A 760 mm propeller pair turns beside the pilot, and this part is the wall round it. Keep at least 15 mm from the tips.

Datum: rotor axis, heights from the wall's lower edge.

- Shell panels bond to its outside at radius 401.6, glue line 0.1 included.
- Its top edge meets the shell's surface at 214 outboard, 268 ahead, 319 inboard and 275 aft, changing smoothly.
- Two arms, 30 wide and 45 high, pass inboard with undersides at 92 and 244. Leads beside the lower one reach 37 to each side and up to 131. The wall is lowered over all this from above. A frame will be bonded round the opening.
- 4.2 mm screws tie it to neighbouring guards: straight aft at 261, and 30.7° inboard of straight ahead at 277.

A separate ring stiffens the lower edge against knocks. Outdoors, five a year.

A plain cylinder needs no mould, so I cut a strip of 1.5 mm ABS sheet and roll it hot to a ring. The outside radius is 401.5, which leaves the 0.1 mm glue line. The bore of 800 mm gives the blades 20 mm. The thin wall is enough because the bonded panels and the ring in the hem stiffen it. Bare ABS turns brittle in the sun, so the wall is painted.

The opening is a slot from the lower edge, in two steps. It is 88 wide up to 134, for the lower arm with its leads, then 40 wide up to 291, which clears the upper arm by 5 mm at each side and 2 mm on top.

The strip's ends meet above this slot with a 0.4 mm gap. There only about 28 mm of wall is left, so the seam is as short as it can be, and the bonded frame lies just below it.

The top edge is cut to the shell's surface. Two 4.5 mm holes take the tie screws.

The part in build123d (millimetres):

```python
"""Left forward guard."""

import functools
import math
from bisect import bisect
from build123d import *

TRACK = 422  # half the distance between the nose rotors, the side trusses and the skids
NOSE_Y, NOSE_Z = -1175, 580  # nose rotors; z is the underside of the upper arm
SIDE_X, SIDE_Z = 870, 610
PITCH = 840  # from one side rotor to the next
SIDE_Y = [-PITCH / 2, PITCH / 2, 1.5 * PITCH]
LEVEL, NOSE_LEVEL = 152, 135  # upper to lower rotor of a pair; every blade stays above the hem
BORE_R = 400
GUARD_T = 1.5
GUARD_R = BORE_R + GUARD_T
HEM_Z = 366
GUARDS = {"nose": (TRACK, NOSE_Y), "forward": (SIDE_X, SIDE_Y[0]), "middle": (SIDE_X, SIDE_Y[1]), "tail": (SIDE_X, SIDE_Y[2])}
CROWN_Z, CROWN_FALL, BROW_Z = 695, 115, 557  # deck: height in the middle, fall to the side, height at the nose
NOSE_FALL_Y, TAIL_FALL_Y, TAIL_FALL = -500, 800, 0.35
PEAK_Y, MOUTH_Y = -540, 385  # ends of the cockpit
COWL_ROWS = (
    (-1600, 10, 14, 9, 34, 7, 60, 190, 0.7),
    (-1530, 65, 14, 64, 34, 59, 56, 175, 0.7),
    (-1400, 99, 18, 98, 44, 93, 66, 150, 0.7),
    (-1250, 125, 32, 123, 64, 121, 100, 175, 0.7),
    (-1100, 152, 43, 149, 86, 146, 140, 220, 0.7),
    (-950, 172, 56, 165, 116, 161, 166, 275, 0.7),
    (-820, 195, 66, 176, 150, 169, 180, 330, 0.7),
    (-720, 224, 74, 192, 180, 182, 222, 400, 0.7),
    (-630, 268, 80, 226, 201, 215, 268, 465, 0.7),
    (PEAK_Y, 322, 86, 278, 222, 270, 305, 510, 0.7),
    (-420, 250, 110, 212, 248, 196, 335, 540, 0.7),
    (-310, 190, 130, 160, 278, 146, 358, 555, 0.7),
    (-190, 130, 150, 105, 305, 94, 378, 565, 0.7),
    (-40, 90, 160, 70, 330, 61, 390, 570, 0.7),
    (160, 90, 170, 70, 342, 63, 390, 560, 0.7),
    (300, 105, 170, 86, 346, 76, 382, 535, 0.7),
    (MOUTH_Y, 135, 170, 114, 342, 100, 364, 510, 0.7),
)
HOOD_ROWS = (
    (MOUTH_Y, 411, 312, 415, *COWL_ROWS[-1][4:8], 0.86),
    (404, 434, 331, 438, 362, 108, 380, 510, 0.84),
    (436, 450, 342, 454, 381, 116, 396, 510, 0.82),
    (480, 452, 342, 456, 398, 124, 420, 515, 0.8),
    (580, 428, 320, 430, 436, 130, 488, 550, 0.77),
    (700, 378, 285, 378, 494, 120, 590, 640, 0.73),
    (820, 310, 275, 312, 572, 100, 700, 810, 0.7),
    (920, 246, 270, 248, 530, 80, 640, 780, 0.7),
    (1080, 138, 230, 140, 400, 48, 481, 610, 0.7),
    (1260, 36, 190, 36, 310, 13, 373, 490, 0.7),
    (1400, 0, 150, 0, 250, 0, 303, 430, 0.7),
    (1600, 0, 130, 0, 220, 0, 280, 400, 0.7),
)
FLANK_FULL, RIDGE = 0.7, 23  # RIDGE: half the width of the rounding on each ridge
BROW = [(250, -811), (186, -905), (150, -1020), (112, -1170), (84, -1300), (84, -1393)]  # the cowl's edge where it overhangs a nose guard
BROW_DIP = 26  # the guard's rim dips under the brow
SLOT_W = 40
SEAM = 0.4
LEAD_SLOT_W, LEAD_SLOT_TOP = 88, 42  # the slot is wider round the lower arm's leads
SPACER_DROP = 14
SPACER_HOLE = 4.5
NEIGHBOURS = [((-TRACK, NOSE_Y), GUARDS["nose"]), *zip(GUARDS.values(), list(GUARDS.values())[1:])]
ARM_H = 45
SLOT_TOP = ARM_H + 2  # of the guard's slot
UP = (Align.CENTER, Align.CENTER, Align.MIN)


def deck_z(x, y):
    """Height of the crowned deck."""
    nose = max(NOSE_FALL_Y - y, 0) / (NOSE_FALL_Y - NOSE_Y + GUARD_R)
    tail = max(y - TAIL_FALL_Y, 0) / (SIDE_Y[2] + GUARD_R - TAIL_FALL_Y)
    return BROW_Z + (CROWN_Z - BROW_Z - CROWN_FALL * (x / (SIDE_X + BORE_R)) ** 2) * (1 - nose**2 - TAIL_FALL * tail**2)


@functools.cache
def row_at(rows, y):
    """The row at y, on curves through the given rows that never overshoot them."""
    k = min(max(bisect([r[0] for r in rows], y) - 1, 0), len(rows) - 2)
    step = rows[k + 1][0] - rows[k][0]
    t, out = (y - rows[k][0]) / step, []
    for i in range(1, len(rows[0])):
        rates = [(b[i] - a[i]) / (b[0] - a[0]) for a, b in zip(rows, rows[1:])]
        slopes = [rates[0], *(2 * p * q / (p + q) if p * q > 0 else 0 for p, q in zip(rates, rates[1:])), rates[-1]]
        out.append((1 + 2 * t) * (1 - t) ** 2 * rows[k][i] + t * t * (3 - 2 * t) * rows[k + 1][i] + step * t * (1 - t) * ((1 - t) * slopes[k] - t * slopes[k + 1]))
    return out


def skin_curves(row, reach):
    """Half a section as (start, corner, end, fullness): middle ridge, top, shoulder ridge, flank, and the deck out to x = reach."""
    top, corner_x, corner_h, shoulder_x, shoulder_h, flank_x, foot_x, full = row
    peak, corner, shoulder, flank = complex(0, top), complex(corner_x, corner_h), complex(shoulder_x, shoulder_h), complex(flank_x, 0)
    a, b, c = (p + (q - p) * RIDGE / math.hypot(abs(q - p), RIDGE) for p, q in ((peak, corner), (shoulder, corner), (shoulder, flank)))
    crest = (peak + a) / 2
    return [(1j * crest.imag, crest, a, 0.6), (a, corner, b, full), (b, shoulder, c, 0.6), (c, flank, foot_x, FLANK_FULL), (foot_x, (foot_x + reach) / 2, reach, 2 / 3)]


def skin_point(curve, y, u):
    a, corner, b, full = curve
    p = a * (1 - u) ** 3 + 3 * u * (1 - u) * ((1 - u) * (a + full * (corner - a)) + u * (b + full * (corner - b))) + b * u**3
    return Vector(p.real, y, deck_z(p.real, y) + p.imag)


def skin_z(x, y):
    """Height of the skin over a place of the plan."""
    row = row_at(COWL_ROWS if y < MOUTH_Y else HOOD_ROWS, y)
    if abs(x) >= row[6]:
        return deck_z(x, y)
    curve, low, high = next(c for c in skin_curves(row, 0) if c[2].real >= abs(x)), 0, 1
    for _ in range(20):
        point = skin_point(curve, y, (low + high) / 2)
        low, high = ((low + high) / 2, high) if point.X < abs(x) else (low, (low + high) / 2)
    return point.Z


def radial(centre, radius, angle):
    return Vector(centre) + Vector(radius, 0).rotate(Axis.Z, angle)


def azimuth(start, end):
    return math.degrees(math.atan2(tuple(end)[1] - tuple(start)[1], tuple(end)[0] - tuple(start)[0]))


def levels_of(name):
    """Undersides of a station's upper and lower arm."""
    return (NOSE_Z, NOSE_Z - NOSE_LEVEL) if name == "nose" else (SIDE_Z, SIDE_Z - LEVEL)


def slot_of(name):
    """The slot through which a guard drops over its two arms: its direction, and width and height of its two steps."""
    upper, lower = levels_of(name)
    return 90 if name == "nose" else 180, [(SLOT_W, upper + SLOT_TOP - HEM_Z), (LEAD_SLOT_W, lower + LEAD_SLOT_TOP - HEM_Z)]


def spacer_z(a, b):
    return round(min(deck_z(*tuple(radial(p, GUARD_R, azimuth(p, q)))[:2]) for p, q in ((a, b), (b, a)))) - SPACER_DROP


def spacer_holes(name):
    """Direction and height of the screws that tie a left guard to its neighbours."""
    return [(azimuth(p, q), spacer_z(a, b) - HEM_Z) for a, b in NEIGHBOURS for p, q in ((a, b), (b, a)) if p == GUARDS[name]]


def rim_z(name, angle):
    """Height of a left guard's rim."""
    point = radial(GUARDS[name], GUARD_R, angle)
    start, end = azimuth(GUARDS[name], BROW[0]), azimuth(GUARDS[name], BROW[-1])
    t = (angle - start) % 360 / ((end - start) % 360)
    if name == "nose" and t < 1:
        first, last = (skin_z(*p) - deck_z(*p) for p in (BROW[0], BROW[-1]))
        return deck_z(point.X, point.Y) + first * (1 - t) + last * t - BROW_DIP * math.sin(math.pi * t)
    return skin_z(point.X, point.Y)


def rim_line(name, radius, side, start):
    """A twelfth of the rim."""
    points = [radial((0, 0), radius, a) + Vector(0, 0, rim_z(name, a) - HEM_Z) for a in range(start, start + 31, 2)]
    return Edge.make_spline([Vector(side * p.X, p.Y, p.Z) for p in points], parameters=list(range(len(points))))


name = "forward"
side = 1

way, steps = slot_of(name)
rim = Shell([Face.make_surface_from_curves(rim_line(name, BORE_R - 4, side, a), rim_line(name, GUARD_R + 4, side, a)) for a in range(0, 360, 30)])
with BuildPart() as part:
    with BuildSketch():
        Circle(GUARD_R)
        Circle(BORE_R, mode=Mode.SUBTRACT)
        with PolarLocations(BORE_R, 1, 90 + side * (way - 90)):
            Rectangle(20, SEAM, mode=Mode.SUBTRACT)
    extrude(amount=500)
    split(bisect_by=rim, keep=Keep.BOTH)
    add(part.solids().sort_by(lambda solid: solid.bounding_box().min.Z)[0], mode=Mode.REPLACE)
    with PolarLocations(BORE_R, 1, 90 + side * (way - 90)):
        for width, height in steps:
            Box(20, width, height, align=UP, mode=Mode.SUBTRACT)
    for angle, height in spacer_holes(name):
        with PolarLocations(BORE_R, 1, 90 + side * (angle - 90)), Locations((0, 0, height)):
            Cylinder(SPACER_HOLE / 2, 20, rotation=(0, 90, 0), mode=Mode.SUBTRACT)

result = part.part
```
